We need a pointer for the bevel scale of a tile saw, one per machine, 3,000 a year.

It is fixed and the scale moves under it. It sits on the end of a 14 mm steel bush, clamped by an M8 button-head screw with a 14 mm head. Count from the bush's axis, towards the tilt pivot, and from the bush's end face, inward. The scale's surface is 17 mm in. Its ticks start 9 mm from the axis and end at 14 mm, the long ones at 18 mm. They stand 5° apart on a radius of about 100 mm. The slot in which the bush runs ends 7.5 mm from the axis.

The user should read it to about a degree from standing height, with wet hands and spray about. Nothing loads it except a careless glove.

The ticks lie 17 mm below the only place to fix a pointer, so a flat one would be read with a large parallax error. This one has a finger that is folded down to the scale.

It is 1.5 mm DC01, laser cut, folded once, tumbled and zinc plated. The flat part has an 8.4 mm hole and is about as wide as the screw's head.

The finger stands 10.5 to 12 mm from the bush's axis, over the ticks and clear of the slot. It is 8 mm wide at the root, so a glove doesn't bend it easily, and tapers to a tip of 0.8 mm. One degree is 1.7 mm on the scale, twice the tip's width.

The tip ends 16.3 mm down, which leaves 0.7 mm to the moving scale: close enough to read, and it doesn't scratch.

The part in CadQuery (millimetres):

```python
"""Pointer."""

import cadquery as cq

THIN = 1.5
PLATE = 3
BUSH_L = 20

pointer = (
    cq.Workplane("XY")
    .polyline([(-8, -8), (3, -8), (9, -4), (9, 4), (3, 8), (-8, 8)])
    .close()
    .extrude(THIN)
)
pointer = pointer.edges("|Z").filter(lambda e: abs(e.Center().x - 3) < 0.01).fillet(4)
pointer = pointer.edges("|Z").filter(lambda e: abs(e.Center().x + 8) < 0.01).fillet(7)

# the bend, down from the plate's front edge
bend = (
    cq.Workplane("YZ", origin=(9, 0, -THIN))
    .moveTo(0, 1.5 * THIN)
    .rect(8, THIN)
    .revolve(90, (0, 0, 0), (1, 0, 0))
)

reach = BUSH_L - THIN - PLATE - 0.7  # its finger reaches in to the ticks
finger = (
    cq.Workplane(cq.Plane(origin=(9 + THIN, 4, -THIN), xDir=(0, -1, 0), normal=(1, 0, 0)))
    .polyline([(0, 0), (8, 0), (8, 7), (4.4, reach), (3.6, reach), (0, 7)])
    .close()
    .extrude(THIN)
)

pointer = pointer.union(bend).union(finger)
pointer = pointer.cut(cq.Workplane("XY").circle(8.4 / 2).extrude(THIN))

result = pointer
```
